Please design the front half of a 400 V contactor's case: it carries the terminals and encloses the arcs. Depths are from the front face, the rest from the middle.

Five terminals above and five below, 8.6 apart, have M3 screws at 16.3 (the right-hand pair, for the coil, at 16.9). Each screws into a metal strip that slides in from above or below: pad 7.4 wide, at depth 14 to 15, with a 1 mm blade 2 to 3 left of the screw, down to depth 21.3. Contacts meet at 9.4 above and below. A carrier, 8.4 deep and 7 high, centred at depth 19.2, slides 3 mm to the left; its indicator, 4.4 high, reaches the cover on a stem 8.5 to 11.9 right of the middle. A partition closes the rear at 23.5.

The base meets it at 30.2, on 45 x 44 mm with 1.5 walls; its windows, 4 wide, are 18.5 left and right and start at 41.5. A 0.8 mm cover with 1 mm side tabs snaps on. Openings in the cover must not lead to live parts. Moulds take four slides.

Arcs at 400 V beside bare terminals call for closed chambers, so this is a PA6-GF30 V0 moulding with walls between all poles, 1.1 mm thick at the front and thicker inwards with the draft.

Behind the cover's accessory openings the bays end on a roof 1.4 mm thick. Only the indicator's slot, 6.9 x 4.9 mm, pierces it, in the fourth bay; the carrier, 7 mm high, covers that slot over its whole stroke. The arc chambers lie behind it, open only to the partition, the carrier's channel and the slits through which the blades slide in. Those slits let the gas out up and down, away from the operator. A 1.2 mm cross wall parts each wire room from its chamber.

The wire mouth is 6.4 mm wide and the strip's groove 7.5, which leaves a 0.55 mm lip at each side to keep the pad down.

Four arms, 1.3 mm thick, snap into the base. They bend 0.6 mm over 11.3 mm: 1.5 x 1.3 x 0.6 / 11.3² = 0.9 % strain, once. Four slides form the side recesses, strip grooves and barbs.

The part in FreeCAD (millimetres):

```python
"""Housing."""

from math import radians, tan
import FreeCAD as App
import Part
from FreeCAD import Vector

WIDTH = 45
HEIGHT = 58
SIDE_X, BODY_Z, WALL, DRAFT = WIDTH / 2, 22, 1.5, 0.5
FIT = 0.1
PLAY = 0.2
TIP_R = 0.7
SIDES = (1, -1)
SEAM_Y = 30.2
PITCH, BAY_W, FIN_Z, FIN_Y, FIN_CHAMFER = 8.6, 7.5, 25.3, 22, 2
BAYS = [PITCH * i for i in range(-2, 3)]
POLES, COIL_X = BAYS[:4], BAYS[4]
ROW_Z, COIL_ROW_Z = 16.3, 16.9
ROWS = [(POLES, ROW_Z), ([COIL_X], COIL_ROW_Z)]
SCREW_D = 3
PAD_Y = 14
PAD_HEEL = 3.4
MOUTH_W, WELL_W, ROOM_HALF, CROSS_WALL = 6.4, 5.6, 3.2, 4.4  # the last two count from a screw's axis
STRIP_T = 1
BEND_R = 0.8
COLLAR_H = 1
STROKE = 3
ROOF_Y = 12.6
CONTACT_Y = 19.2
BLADE_X = -3
BLADE_W = 4.2
FIXED_X, BLADE_H = BLADE_X + STRIP_T, CONTACT_Y + BLADE_W / 2 - PAD_Y
CARRIER_D = 8.4
CARRIER_H = 7
PARTITION_Y = CONTACT_Y + CARRIER_D / 2 + FIT
COVER_Z, COVER_T, SPINE_Y, BLOCK_Y, TAB_T = 22.7, 0.8, 2.3, 5.4, 1
TAB_STEPS = [(9.8, 16.2), (15.6, 9.7)]  # length, height
CATCH_Y, CATCH_L, CATCH_H, BACKING_X = 12.6, 1.6, 6, SIDE_X - TAB_T - 0.9
SIGHT_H = 5.8
SIGHT_Y = 3
INDICATOR_X = 9.6
INDICATOR_W = 4.6
INDICATOR_H = 4.4
STEM_X, STEM_Y = (8.5, INDICATOR_X + INDICATOR_W / 2), 7
GRIP_Y, GRIP_Z, GRIP_L, GRIP_H, GRIP_DEPTH = 4.4, 10.6, 4.7, 2.8, 0.4
ARM_W, ARM_Y, BARB_W, BARB_L, BARB_H = 5, 41.5, 3.6, 2.4, 0.5
ARM_X, INNER_Z = SIDE_X - WALL - ARM_W / 2, BODY_Z - WALL
ROOT_X, ROOT_Z = ARM_X - ARM_W / 2 - FIT, INNER_Z - WALL


def drafted(rects, start, end, holes=(), angle=DRAFT):
    """Blocks from y = start to y = end over the rectangles less the holes, with mould draft, narrowing away from start."""
    inset = abs(end - start) * tan(radians(angle))

    def wedge(rect, inset):
        x0, x1, z0, z1 = rect
        low, high = rect, (x0 + inset, x1 - inset, z0 + inset, z1 - inset)
        if end < start:
            low, high = high, low
        return Part.makeWedge(low[0], min(start, end), low[2], high[2], high[0],
                              low[1], max(start, end), low[3], high[3], high[1])

    blocks = [wedge(r, inset) for r in rects]
    if holes:
        cores = [wedge(h, -inset) for h in holes]
        blocks = [b.cut(cores) for b in blocks]
    return blocks


def patches(xs, width, z0, z1, sides=SIDES):
    """A rectangle (x0, x1, z0, z1) at each x, above and below the middle."""
    half = (z1 - z0) / 2
    return [(x - width / 2, x + width / 2, s * (z0 + z1) / 2 - half, s * (z0 + z1) / 2 + half)
            for x in xs for s in sides]


def corners(x0, x1, z0, z1, sides=SIDES):
    """A rectangle and its mirror images left and right, above and below."""
    return patches([s * (x0 + x1) / 2 for s in SIDES], x1 - x0, z0, z1, sides)


def band(x0, x1, height):
    """A rectangle from x0 to x1 astride the middle."""
    return [(x0, x1, -height / 2, height / 2)]


def strip_ways(side):
    """The grooves along which one row of strips slides in; the slit of each blade then vents its arc chamber."""
    ways = []
    for xs, row in ROWS:
        ways += drafted(patches(xs, BAY_W, row - PAD_HEEL, HEIGHT / 2, [side])
                        + patches(xs, -2 * BLADE_X, row - CROSS_WALL - PLAY, row, [side]),
                        PAD_Y, PAD_Y + STRIP_T, angle=0)
        for shift, width, depth, start in (((BLADE_X + FIXED_X + BEND_R) / 2, STRIP_T + BEND_R, BLADE_H, CROSS_WALL),
                                           (0, SCREW_D + STRIP_T, STRIP_T + COLLAR_H, 0)):
            z = row - start - PLAY
            # Drawn along y, then turned to run along z
            slits = drafted(patches([x + shift for x in xs], width + PLAY, PAD_Y + PLAY, PAD_Y + depth + PLAY, [1]),
                            -side * z, -side * HEIGHT / 2, angle=-DRAFT)
            ways += [s.rotated(Vector(0, 0, 0), Vector(1, 0, 0), -90) for s in slits]
    return ways


def recesses(rects, depth):
    """Boxes astride both side walls, over rectangles (y0, y1, z0, z1)."""
    return [Part.makeBox(2 * depth, y1 - y0, z1 - z0, Vector(s * SIDE_X - depth, y0, z0))
            for s in SIDES for y0, y1, z0, z1 in rects]


slope = tan(radians(DRAFT))
side = [(SEAM_Y, BODY_Z), (FIN_Y, BODY_Z), (FIN_Y, FIN_Z - WALL),
        (FIN_Y - FIN_CHAMFER, FIN_Z), (0, FIN_Z - 0.2)]
side += [(y, -z) for y, z in reversed(side)]
points = [Vector(-SIDE_X, y, z) for y, z in side]
housing = Part.Face(Part.makePolygon(points + points[:1])).extrude(Vector(WIDTH, 0, 0))
tips = [e for e in housing.Edges if abs(e.CenterOfMass.y) < 0.01 and abs(e.CenterOfMass.z) > 25]
housing = housing.makeFillet(TIP_R, tips)
housing = housing.cut(drafted(band(-SIDE_X, SIDE_X, 2 * (COVER_Z + FIT)) + band(-2 * PITCH, 2 * PITCH, HEIGHT),
                              0, COVER_T, angle=0)).removeSplitter()

# Five bays between six fins; behind the accessory openings they end blind, on the roof of the arc chambers
housing = housing.cut(drafted(patches(BAYS, BAY_W, -HEIGHT / 2, HEIGHT / 2, [1]), 0, ROOF_Y,
                              corners(BACKING_X, SIDE_X, 0, GRIP_Z + GRIP_H / 2 + 1)
                              + corners(BACKING_X - 0.7, SIDE_X, 0, CATCH_H / 2 + 1))).removeSplitter()
housing = housing.cut(drafted(patches(BAYS, BAY_W, BODY_Z - FIN_Y * slope, HEIGHT / 2), 0, FIN_Y)).removeSplitter()
noses = [e for e in housing.Edges
         if abs(e.CenterOfMass.y - COVER_T) < 0.01 and abs(e.CenterOfMass.z) > 25]
housing = housing.makeFillet(TIP_R, noses)

for xs, row in ROWS:
    # Cross wall, clamp room, and a wire mouth whose two lips keep the strip down
    housing = housing.fuse(drafted(patches(xs, BAY_W + PLAY, row - CROSS_WALL, row - ROOM_HALF),
                                   ROOF_Y, BLOCK_Y + FIT)).removeSplitter()
    housing = housing.cut(drafted(patches(xs, BAY_W - 2 * ROOF_Y * slope, row - ROOM_HALF, row + ROOM_HALF)
                                  + patches(xs, MOUTH_W, row, HEIGHT / 2),
                                  ROOF_Y, PAD_Y)).removeSplitter()
    # Arc chamber and screw well; the screw stands behind the well's wall and locks the strip in
    housing = housing.cut(drafted(patches(xs, BAY_W, CARRIER_H / 2, row - CROSS_WALL)
                                  + patches(xs, WELL_W, row - ROOM_HALF, row + SCREW_D / 2 + PLAY)
                                  + patches([x + WELL_W / 4 for x in xs], WELL_W / 2, row, INNER_Z - PLAY),
                                  PARTITION_Y, PAD_Y,
                                  corners(BACKING_X, SIDE_X, 0, BODY_Z)
                                  + corners(ROOT_X - PLAY, SIDE_X, ROOT_Z - PLAY, BODY_Z))).removeSplitter()
for s in SIDES:
    housing = housing.cut(strip_ways(s)).removeSplitter()

# The carrier's channel, with a slot for the indicator that the carrier covers
housing = housing.cut(drafted(band(-BACKING_X, BACKING_X, CARRIER_H + 2 * PLAY),
                              PARTITION_Y, PARTITION_Y - CARRIER_D - 2 * FIT)).removeSplitter()
housing = housing.cut(drafted(band(STEM_X[0] - STROKE - PLAY, STEM_X[1] + PLAY, INDICATOR_H + 2 * PLAY),
                              CONTACT_Y, ROOF_Y, angle=-DRAFT)).removeSplitter()

# Stepped notch across the pole walls, for the cover's spine and the indicator
for x0, x1, height, y in ((-WIDTH, WIDTH, TAB_STEPS[1][1], SPINE_Y), (0, COIL_X, SIGHT_H + 2, SIGHT_Y + COVER_T),
                          (0, PITCH, INDICATOR_H, STEM_Y)):
    housing = housing.cut(drafted(band(x0, x1, height + 2 * PLAY), y + PLAY, 0, angle=-DRAFT)).removeSplitter()

# Hollow rear, and four snap arms whose roots fit the base's corners without play
housing = housing.cut(drafted(band(WALL - SIDE_X, SIDE_X - WALL, 2 * INNER_Z), SEAM_Y, PARTITION_Y,
                              corners(ROOT_X, SIDE_X, ROOT_Z, BODY_Z))).removeSplitter()
housing = housing.fuse(drafted(patches([ARM_X, -ARM_X], ARM_W, INNER_Z - 1.3, INNER_Z),
                               SEAM_Y, ARM_Y + BARB_L, angle=1.5 * DRAFT)).removeSplitter()
barb = [(ARM_Y, INNER_Z - 0.4), (ARM_Y + BARB_L, INNER_Z - 0.4), (ARM_Y + 0.6, INNER_Z + BARB_H),
        (ARM_Y + FIT, INNER_Z + BARB_H)]
barbs = []
for x in (ARM_X, -ARM_X):
    for s in SIDES:
        points = [Vector(x - BARB_W / 2, y, s * z) for y, z in barb]
        barbs.append(Part.Face(Part.makePolygon(points + points[:1])).extrude(Vector(BARB_W, 0, 0)))
housing = housing.fuse(barbs).removeSplitter()

# Side recesses for the cover's tabs, their catches, and the grips of add-on blocks
for length, height in TAB_STEPS:
    tabs = recesses(band(-length - PLAY, length + PLAY, height + 2 * PLAY), TAB_T + FIT / 2)
    tabs = [t.makeFillet(0.7, [e for e in t.Edges if abs(e.Vertexes[0].X - e.Vertexes[1].X) > 1]) for t in tabs]
    housing = housing.cut(tabs).removeSplitter()
housing = housing.cut(recesses(band(CATCH_Y - FIT, CATCH_Y + CATCH_L + PLAY, CATCH_H + 2 * PLAY),
                               TAB_T + 0.7)).removeSplitter()
housing = housing.cut(recesses(patches([GRIP_Y], GRIP_L, GRIP_Z - GRIP_H / 2, GRIP_Z + GRIP_H / 2),
                               GRIP_DEPTH)).removeSplitter()

result = housing
Part.show(result)
```
